- A soft standing surface is wanted for the front of an exoskeleton's foot, under the patient's shoe.
- It is glued to a metal plate whose top slopes down toward the toe at 1.6 degrees. The slope starts 4 mm ahead of an ankle bracket and is 172 mm long.
- The bracket's top stands 7 mm above the start of the slope. The shoe rests on both, so there must be no hard step.
- The plate is about 115 mm wide at the ball of the foot, and rounded at the toe.
- Left and right plates are mirror images.
- Load: up to 1,262 N under the ball of the foot; shoe soles and wet wiping.
- Number: 200 a year.

The tread has to cushion and grip. The plate backs it, so it needs no stiffness in bending, but the ball of the foot presses through it: 1,262 N on some 90 x 60 mm is 0.23 N/mm². A soft foam would flatten under that and leave the bracket's edge as a hard step. So it has to be a firm closed-cell EVA sheet, about 50 Shore A, of the kind used for shoe soles, that gives no more than an eighth, 1 mm, at that pressure. More would sink it below the bracket. Closed cells also keep the water out in wiping. A laser cuts the outline.

I make it 8 mm thick. At the slope's start it stands 1 mm above the bracket, so the shoe meets foam before metal and the step goes as the foam gives.

It is 168 mm long and about 108 mm wide. That keeps it some 4 mm inside the plate's edge at the sides and toe, where a shoe or a door sill would otherwise peel it.

Both faces are flat and the edges square. The same piece can be turned over for the other foot, and one cutting file makes all 200.

CAD program (build123d, mm):

```python
"""Toe tread, as it lies on the left foot: x outward from the middle between the two feet, y = 0 at the slope's start with the toe toward -y, z up from the glued face."""

import math
from build123d import *

TREAD_T = 8
CUT = Mode.SUBTRACT
Z = Vector(0, 0, 1)


def facing(at, way):
    """A place whose z points along way."""
    return Plane(at, z_dir=way).location


def corner(before, point, after):
    """Start, middle and end of the arc that rounds a corner, and the angle it turns through."""
    a, p, b = (Vector(*q[:2]) for q in (before, point, after))
    r, u, v = point[2] if len(point) > 2 else 0, (p - a).normalized(), (b - p).normalized()
    turn = math.atan2(u.cross(v).Z, u.dot(v))
    back = r * math.tan(abs(turn) / 2)
    return p - u * back, p + (v - u).normalized() * (r / math.cos(turn / 2) - r) if back > 1e-6 else None, p + v * back, turn


def closed(arcs):
    edges = []
    for (start, middle, end), following in zip(arcs, arcs[1:] + arcs[:1]):
        if middle is not None:
            edges.append(Edge.make_three_point_arc(start, middle, end))
        if (following[0] - end).length > 1e-6:
            edges.append(Edge.make_line(end, following[0]))
    return Face(Wire(edges))


def outline(points):
    """A face through corners (x, y) or (x, y, radius)."""
    return closed([corner(points[k - 1], p, points[(k + 1) % len(points)])[:3] for k, p in enumerate(points)])


def slab(face, low, high, mode=Mode.ADD, plane=Plane.XY):
    """Extrudes a sketch between two heights over a plane."""
    extrude(plane.offset(min(low, high)).location * face, abs(high - low), dir=plane.z_dir, mode=mode)


def sink(places, profile):
    """Cuts a hole with a profile of (radius, depth) at each place."""
    tool = Solid.revolve(Plane.XZ.location * outline([(0, 0), *((r, -depth) for r, depth in profile)]), 360, Axis.Z)
    with Locations(*places):
        add(tool, mode=CUT)


def on(spots, z, way=1):
    """Places on a face at height z that looks up (1) or down (-1)."""
    return [facing((x, y, z), Z * way) for x, y in spots]


def drilled(places, d, depth):
    sink(places, [(d / 2, 0), (d / 2, depth), (0, depth)])


face = outline([(25, 0, 4), (16, -94, 116), (39, -168, 39), (109, -168, 45), (128, -89, 116), (114, 0, 4)])
thickness = TREAD_T
holes = ()
d = 0

with BuildPart() as sheet:
    slab(face, 0, thickness)
    if holes:
        drilled(on(holes, thickness), d, thickness)

result = sheet.part
```
